A small mechanical bird sits on this post, turns with it, and gets its beak and wing motion through it. Heights in mm from the middle of the pinion that turns it.

- The post turns in a block from -4.2 to 2.6. The block's bores are 2.0 below the pinion and 2.4 above it.
- The pinion, 1.9 high, has a bore of 2.0 with a flat 0.8 from the axis. The post slips in from above.
- Below the block there is free room down to -6.0.
- The bird's frame ends in a sleeve, 3.4 outside and 2.4 inside, which is pressed on above the block.
- A push rod of 0.82 diameter slides through the post by 0.6. Its head, at its lowest, is at 7.4.
- A finger may push the bird's crown, at 21, with 2 N.
- The bird must come off without force. 150 a year.

The bird has to lift out once a clip is off, so all diameters below the collar shrink downwards: 2.35 in the upper bearing, then 1.97 through pinion and lower bearing. A collar of 4.4 carries the bird on the block, and a 1.5 groove at the foot takes a DIN 6799 clip under the block.

A milled flat, 0.785 from the axis, lets the pinion drive the post and also times it, so the bird can't be refitted facing the wrong way while the pinion keeps its mesh. With the post out, the pinion lies loose in the block's slot, which is open to the front; if it slips one tooth, the bird faces 30 degrees off. So note which way the bird faces before it is lifted out, and keep the movement still meanwhile. If it faces another way when it is back, lift it again, draw the pinion forward and mesh it anew before the clip goes on.

The post is turned from C360 brass and bored from both ends. The lower bore, 0.9, guides the push rod. The top 5.6 mm is opened to 1.1, past the whole press fit of the sleeve, so the rod is guided only where nothing squeezes the post. The spigot is 2.42 for the 2.4 sleeve.

With 2 N at the crown, the section with the flat, just under the upper bearing, sees about 31 N mm and stays below 60 MPa.

The model, in CadQuery:

```python
"""Post. It drops through block and pinion, and a clip keeps it there.
The middle of the pinion is at z = LIFT_Z, not at z = 0."""

import cadquery as cq

TIGHT = 0.01
PLAY = 0.05
LEAD = 0.1
CLIP_GROOVE = 1.5
CLIP_T = 0.4
LIFT_Z = 31.6
RACK_FACE = 1.9
BLOCK_Z = (27.4, 34.2)
POST_SEAT = 2
POST_JOURNAL = 2.4
POST_COLLAR = 4.4
POST_FLOOR = 39
POST_BORE = 0.9
POST_FOOT, POST_RELIEF, SEAT_FLAT, SEAT_PLAY = 26.3, (1.1, 5.6), 0.8, 0.03  # a flat on the post lets the pinion drive and time it
POST_SPIGOT, POST_COLLAR_H = 2.4, 0.7  # the sleeve of the bird's frame is pressed on the post, down to its collar


def slab(x0, x1, y0, y1, z0, z1):
    return cq.Workplane("XY", origin=(x0, y0, z0)).box(x1 - x0, y1 - y0, z1 - z0, centered=False)


def bore(top, d, depth):
    """A hole down from z = top, with the cone of the drill."""
    side = [(0, top), (d / 2, top), (d / 2, top - depth), (0, top - depth - 0.3 * d)]
    return cq.Workplane("XZ").polyline(side).close().revolve(360, (0, 0), (0, 1))


def turned(*steps, bore_d):
    """A body of revolution from steps (diameter, from z, to z), with a lead-in at both ends."""
    side = [point for d, low, high in steps for point in ((d / 2, low), (d / 2, high))]
    (r, low), (s, high) = side[0], side[-1]
    side = [(r - LEAD, low), (r, low + LEAD), *side[1:-1], (s, high - LEAD), (s - LEAD, high)]
    return (
        cq.Workplane("XZ")
        .polyline([(bore_d / 2, low), *side, (bore_d / 2, high)])
        .close()
        .revolve(360, (0, 0), (0, 1))
    )


POST_SHOULDER = BLOCK_Z[1] + PLAY + POST_COLLAR_H
CLIP_Z = BLOCK_Z[0] - PLAY - CLIP_T


def clip_groove():
    return CLIP_GROOVE, CLIP_Z - PLAY, CLIP_Z + CLIP_T


def post_blank():
    groove, seat, high, neck = clip_groove(), POST_SEAT - SEAT_PLAY, LIFT_Z + RACK_FACE / 2, BLOCK_Z[1] + PLAY
    return turned(
        (seat, POST_FOOT, groove[1]),
        groove,
        (seat, groove[2], high),
        (POST_JOURNAL - PLAY, high, neck),
        (POST_COLLAR, neck, POST_SHOULDER),
        (POST_SPIGOT + 2 * TIGHT, POST_SHOULDER, POST_FLOOR),
        bore_d=POST_BORE,
    ).cut(bore(POST_FLOOR, *POST_RELIEF))


flat = slab(-3, SEAT_PLAY / 2 - SEAT_FLAT, -3, 3, POST_FOOT, LIFT_Z + RACK_FACE / 2)

result = post_blank().cut(flat)
```
